- Holds a driving camera, two lamps and a panel switch on a robot's sloping battery lid, in rain, from −20 to 50 °C.
- Datum: lens axis at the camera bezel's upright back face. Distances run rearward.
- Bezel: 132 × 60 mm, with 4.5 mm holes at ±26 across, ±21 up. Behind it the camera barrel, 20 mm thick, sticks out 14 mm, with cables and a ring nut 26 mm across and 5 mm thick. The lamp barrels, 12 mm thick, stick out 2 mm at ±46 across, 4 up.
- Lid: top face 52 mm under the datum, rising 12° rearward. Along it, 4.5 mm holes at 53 and 183 mm, ±31 across, and a cable slot 44 mm wide from 38 to 178 mm.
- Switch: 144 mm back, facing up, in a 22.3 mm hole. It needs 26 mm below the panel and a 30 mm ring nut, and stands up to 32 mm high.
- The turret sweeps 80 mm above the lens axis.
- A vent, 22 mm across, sits 107 mm back along the lid and 56 mm to one side.
- Quantity: 80 a year.

A hollow body with an upright face and a slanted foot would need several set-ups on a mill, and 80 a year don't pay for a mould. Printed from PA12 powder it comes out in one piece.

The top lies 32 mm above the lens axis, so the tallest switch ends at 64 mm, under the turret's 80. The roof is 4 mm thick there, with a 22.3 mm hole.

The body is 84 mm wide, so its side stays 3 mm from the vent. Towards the front it flares to the bezel's 132 × 60 mm outline. A mouth of 112 × 28 mm, 18 mm deep, takes the camera barrel with its nut, the lamp barrels and cables.

The walls are 5 mm beside the switch and grow to 18 mm at the lid screws. All eight fixings are 3.4 mm pilots for 4.2 mm thread-forming screws, so no inserts are needed. The foot is cut to the lid's 12° and sits flat. That alone doesn't keep rain out: water would creep in under a dry foot or behind a dry bezel, and through the cable slot to the batteries. So both joints are bedded in an unbroken 3 mm bead of neutral silicone when the hood is fitted, round the mouth inside the bezel's screws and round the foot outside the lid's, or water gets in by the screw holes; the foot is 4 mm wide at its narrowest, along the rear wall. Whoever takes off the bezel or the hood cuts its bead and lays a new one.

The model, in CadQuery:

```python
"""Drive camera hood: x forward, y to the left, z up; the brief's datum lies at x = 448, y = 0, z = 398."""

import cadquery as cq

SIDES = (-1, 1)  # right, left
PILOT = 3.4  # for 4.2 thread-forming screws in nylon


def four(x, y, about=(0, 0)):
    return [(about[0] + i * x, about[1] + j * y) for i in SIDES for j in SIDES]


SHEET = 3
LID_X = 200
LID_Z = 396
LID_SLOPE = 12
HOOD_BOLTS = four(65, 31, (135, 0))
DRIVE_EYE, HOOD_TOP, STOP_X = (448, 398), 430, 304
BEZEL_BOLTS = four(26, 21)

LID = cq.Plane(cq.Location((LID_X, 0, LID_Z), (0, LID_SLOPE, 0)))


def about_y(*half):
    return [*half, *[(-x, y) for x, y in reversed(half)]]


def pocket(x0, x1, width, top, r=8):
    """A round-cornered room from z = 330 up to top."""
    return (
        cq.Workplane("XY", origin=((x0 + x1) / 2, 0, 330))
        .rect(x1 - x0, width)
        .extrude(top - 330)
        .edges("|Z")
        .fillet(r)
    )


face = cq.Workplane("YZ", origin=(DRIVE_EYE[0], 0, DRIVE_EYE[1]))
lid_top = cq.Workplane(LID).workplane(offset=SHEET)
rear = 258

hood = (
    cq.Workplane("YZ", origin=(rear, 0, 0))
    .polyline(about_y((42, 330), (42, HOOD_TOP - 8), (34, HOOD_TOP)))
    .close()
    .extrude(DRIVE_EYE[0] - rear)
)
neck = (
    face.workplane(offset=-46)
    .moveTo(0, -3)
    .rect(82, 52)
    .workplane(offset=24)
    .moveTo(0, 4)
    .rect(124, 32)
    .loft()
)
shoulder_z = DRIVE_EYE[1] + 22
bezel = (
    face.polyline(about_y((40, -30), (66, -14), (66, 22), (52, 30)))
    .close()
    .extrude(-22)
    .edges("|X")
    .filter(lambda e: abs(e.Center().z - shoulder_z) > 0.1)
    .fillet(8)
    .edges("|X")
    .filter(lambda e: abs(e.Center().z - shoulder_z) < 0.1)
    .fillet(5)
)

# Room for the camera and lamps behind a bezel
camera_mouth = face.rect(112, 28).extrude(-18).edges("|X").fillet(6)

result = (
    hood.union(neck)
    .union(bezel)
    .cut(pocket(rear + 4, DRIVE_EYE[0] - 17, 48, HOOD_TOP - 4))
    .cut(pocket(rear + 24, 385, 74, HOOD_TOP - 11))
    .cut(lid_top.rect(800, 400).extrude(-200))  # foot and bezel are bedded in sealant
    .cut(camera_mouth)
    .cut(face.pushPoints(BEZEL_BOLTS).circle(PILOT / 2).extrude(-16))
    .cut(lid_top.pushPoints(HOOD_BOLTS).circle(PILOT / 2).extrude(15))
    .cut(cq.Workplane("XY", origin=(STOP_X, 0, HOOD_TOP)).circle(22.3 / 2).extrude(-5))
)
```
